- Last housing of a hollow robot wrist. It joins two axes that cross at 55° and encloses the bevel gears between them.
- Datum: the crossing point.
- Bend axis: a steel hub of Ø70.01 enters to 20 mm from the datum. On Ø62.5 it has two Ø4 dowels, standing out 16 mm, at ±40° and two M4 threads at ±90°, counted in its face from the side away from the tool. A Ø76 sleeve ends at 32 mm; a fixed ring behind it ends at 33 mm and must not be touched.
- Tool axis: a crossed roller bearing, 60 mm outside, from 33 to 43 mm. A Ø112 retaining ring clamps it with four M4 screws on Ø88.
- Bevel gears of Ø51.8 turn inside on both axes.
- 100 N·m at peak about the bend axis.
- Exposed to paint and solvent; grease inside. 100 a year.

Two round seats at 55° would make an awkward block. As a ball-ended cup most of it can be turned: Ø112 outside, with a Ø59.99 bearing seat and a Ø55 bore that clears the gears by 1.6 mm. The ball also wipes clean, but for two screw holes.

The part is then held on an angle plate and cut obliquely 32 mm from the datum. That face meets the sleeve and runs 1 mm clear of the fixed ring. A bore of 69.96 presses on the hub.

Two dowels clock the shell before the press begins and carry the torque: 100 / (2 x 0.03125) = 1,600 N each, or 26 MPa over 15.5 mm of 6061. Two long M4 screws, sunk in Ø8 holes from outside, draw the shell home.

The open end stops 0.3 mm short of the bearing's face, so the retaining ring clamps the bearing and not the shell.

Metal faces alone would let solvent creep to the grease at that 0.3 mm gap and under the heads of the two long screws, whose holes lead to the gears. So at assembly the gap is filled, and both heads are bedded, with polysulphide sealant. It withstands paint solvents and, unlike silicone, makes no craters in the paint. It is kept off the bearing's face, which the ring must clamp bare, and is renewed whenever the ring or these screws come off.

CAD program (OpenSCAD, mm):

```openscad
// Bend shell, with z along the tool axis (J6). Two dowels clock it before the press begins and carry the torque of the bend axis (J5); two screws draw it against the sleeve and, through that, the J5 bearing.

$fn = 96;
eps = 0.01;

OBLIQUE = 55;
SLIP = 0.05;  // added to the diameter of the dowels' holes
PITCH = 0.7;  // M4
CLEAR = 4.5;  // M4
NIP = 0.3;  // a bearing stands so far out of its seat, so that its ring clamps it; here sealant fills the gap
BEARING = [35, 60, 10];  // CRBH3510: bore, outer diameter, width
CROSSED_PRESS = 0.01;  // the lighter fit of the preloaded crossed rollers: K7
BEND_BALL = 56;
J6_SEAL = [40, 55, 5];
BEND_FACE = -32;
BEND_SCREW_R = 31.25;
BEND_SCREW_Z = 22.5;
TOOL_RING_R = 44;
BEND_BORE = 69.96;
SHELL_FLOOR = 14;
BEND_MOUTH = [55, 6];
BEND_SEAT = 12.5;
HAND_END = 43;

seat = BEARING[1] - CROSSED_PRESS;
width = BEARING[2];
end = HAND_END - NIP;

function polar(r, angle) = [r * cos(angle), r * sin(angle)];
function circle_of(r, angles) = [for (a = angles) polar(r, a)];
function evenly(count, start = 0) = [for (k = [0 : count - 1]) start + 360 * k / count];

BEND_HOLES = circle_of(BEND_SCREW_R, [90, -90]);
BEND_DOWELS = circle_of(BEND_SCREW_R, [40, -40]);
TOOL_RING_HOLES = circle_of(TOOL_RING_R, evenly(4));

module drill(d, z0, z1, at = [[0, 0]]) {
    for (p = at)
        translate([p[0], p[1], min(z0, z1)])
            cylinder(d = d, h = abs(z1 - z0));
}

// Blind threads from z0 to z1, drilled two pitches deeper.
module tap(m, pitch, z0, z1, at = [[0, 0]]) {
    drill(m, z0, z1, at);
    drill(m - pitch, z0, z1 + sign(z1 - z0) * 2 * pitch, at);
}

module slant() {
    rotate([0, OBLIQUE, 0]) children();
}

// The turned piece, which ends in a half ball about the origin.
module turned() {
    rotate_extrude($fn = 180)
        polygon(concat(
            [for (a = [-90 : 3 : 0]) polar(BEND_BALL, a)],
            [
                [BEND_BALL, end - 0.5],
                [BEND_BALL - 0.5, end],
                [(seat + 1) / 2, end],
                [seat / 2, end - 0.5],
                [seat / 2, HAND_END - width],
                [J6_SEAL[1] / 2, HAND_END - width],
                [J6_SEAL[1] / 2, -SHELL_FLOOR],
                [0, -SHELL_FLOOR]
            ]
        ));
}

difference() {
    turned();
    slant() {
        translate([0, 0, BEND_FACE - BEND_BALL])
            cube(2 * BEND_BALL, center = true);
        drill(BEND_BORE, BEND_FACE - eps, BEND_FACE + BEND_SEAT);
        drill(BEND_MOUTH[0], BEND_FACE - eps, -BEND_MOUTH[1]);
    }
    tap(4, PITCH, HAND_END, HAND_END - 8, TOOL_RING_HOLES);
    slant() {
        drill(4 + SLIP, BEND_FACE - eps, BEND_FACE + BEND_SEAT + 17, BEND_DOWELS);
        drill(CLEAR, BEND_FACE - eps, BEND_SCREW_Z + eps, BEND_HOLES);
        drill(8, BEND_SCREW_Z, 2 * BEND_BALL, BEND_HOLES);  // the heads are bedded in sealant, since their holes lead to the gears
    }
}
```
